Two posts hold the bridge of a benchtop dispensing robot 250 mm above its deck, which makes 400 posts a year. Measure inward from the middle of the outer face. At the foot, four M6 screws come from below at 16, and 28 and 41 to either side; two 4 mm dowels sit at 7, 28.5 to either side. At the top, the beam is held by two M8 screws at 11, 38 to either side, and located by one 4 mm dowel at 11, 28.5 to one side. Seven cables and air tubes up to 6 mm thick, 32 mm wide side by side, must climb inside, behind a removable strip 66 wide and 1.5 thick. A table's drag chain passes 27 mm inward of the outer face. Each post carries 200 N, a forward moment of 20 N·m, and 33 N sideways at its top whenever the head accelerates.

Sideways stiffness decides the section, since the passing chain leaves little depth that way. I use 23 of the 27 mm and make the post 95 wide. A duct 45 wide and 14 deep opens inward, which leaves a 9 mm back and two legs 25 wide. That gives about 62,000 mm⁴. With both ends held, 33 N moves the top by 33 x 250³ / (12 x 69,000 x 62,000) = 0.01 mm.

The ends only hold if they are square and wide, so the full section runs from end to end and both ends are milled parallel in one set-up. All end screws go into the solid legs: M6 threads 17 deep at the foot and M8 threads 18 deep at the top.

The shape is constant along its length, so it is extruded in 6063-T6, sawn and drilled in a jig. A rebate 67 wide and 1.5 deep lets the strip lie flush, on four M3 screws beside the duct.

The part in FreeCAD (millimetres):

```python
"""Post."""

import FreeCAD as App
import Part
from FreeCAD import Vector

BASE_W = 580
SHEET = 1.5
SIDE_X = BASE_W / 2
POST_T = 23
POST_W = 95
POST_H = 250
POST_R = 3.5
POST_COVER_W, POST_COVER_SCREWS, POST_COVER_ZS = 66, 54, (42, 206)
DUCT_W, DUCT_D = 45, 14
POST_TOP_X = 279
POST_SCREWS = 76
POST_DOWELS = 57
POST_FOOT_X, POST_FOOT_YS, POST_FOOT_DOWEL_X = 274, (-41, -28, 28, 41), 283
PITCH = {3: 0.5, 4: 0.7, 5: 0.8, 6: 1, 8: 1.25}
DOWEL_DEPTH = 7
UP = Vector(0, 0, 1)
DOWN = Vector(0, 0, -1)
RIGHT = Vector(1, 0, 0)


def pair(spacing, middle=0):
    return middle - spacing / 2, middle + spacing / 2


def drill(points, way, d, depth):
    return [Part.makeCylinder(d / 2, depth, Vector(*p), way) for p in points]


def tap(points, way, m, depth):
    thread = drill(points, way, m, depth)
    core = drill(points, way, round(m - PITCH[m], 1), depth + 3 * PITCH[m])
    return thread + core


def rounded_rectangle(x, length, width, r):
    """Face centred on (x, 0)."""
    dx, dy = length / 2 - r, width / 2 - r
    centres = [(x + dx, dy), (x - dx, dy), (x - dx, -dy), (x + dx, -dy)]
    arcs = [
        Part.makeCircle(r, Vector(cx, cy, 0), UP, 90 * i, 90 * (i + 1))
        for i, (cx, cy) in enumerate(centres)
    ]
    edges = []
    for i, arc in enumerate(arcs):
        following = arcs[(i + 1) % 4]
        edges += [arc, Part.makeLine(arc.Vertexes[-1].Point, following.Vertexes[0].Point)]
    return Part.Face(Part.Wire(edges))


def post_section():
    """Origin at the middle of the outer face; the cable duct opens inward."""
    section = rounded_rectangle(-POST_T / 2, POST_T, POST_W, POST_R)
    duct = rounded_rectangle(-POST_T, 2 * DUCT_D, DUCT_W, 2)
    cover_w = POST_COVER_W + 1
    cover = Part.makePlane(2 * SHEET, cover_w, Vector(-POST_T - SHEET, -cover_w / 2, 0))
    return section.cut(duct).cut(cover).Faces[0]


post = post_section().extrude(Vector(0, 0, POST_H))  # both ends are milled parallel

holes = tap([(POST_FOOT_X - SIDE_X, y, 0) for y in POST_FOOT_YS], UP, 6, 17)
holes += drill([(POST_FOOT_DOWEL_X - SIDE_X, y, 0) for y in pair(POST_DOWELS)], UP, 3.98, DOWEL_DEPTH)
holes += tap([(SHEET - POST_T, y, z) for y in pair(POST_COVER_SCREWS) for z in POST_COVER_ZS], RIGHT, 3, 7)
holes += tap([(POST_TOP_X - SIDE_X, y, POST_H) for y in pair(POST_SCREWS)], DOWN, 8, 18)
holes += drill([(POST_TOP_X - SIDE_X, POST_DOWELS / 2, POST_H)], DOWN, 3.98, DOWEL_DEPTH)

result = post.cut(holes).removeSplitter()
Part.show(result)
```
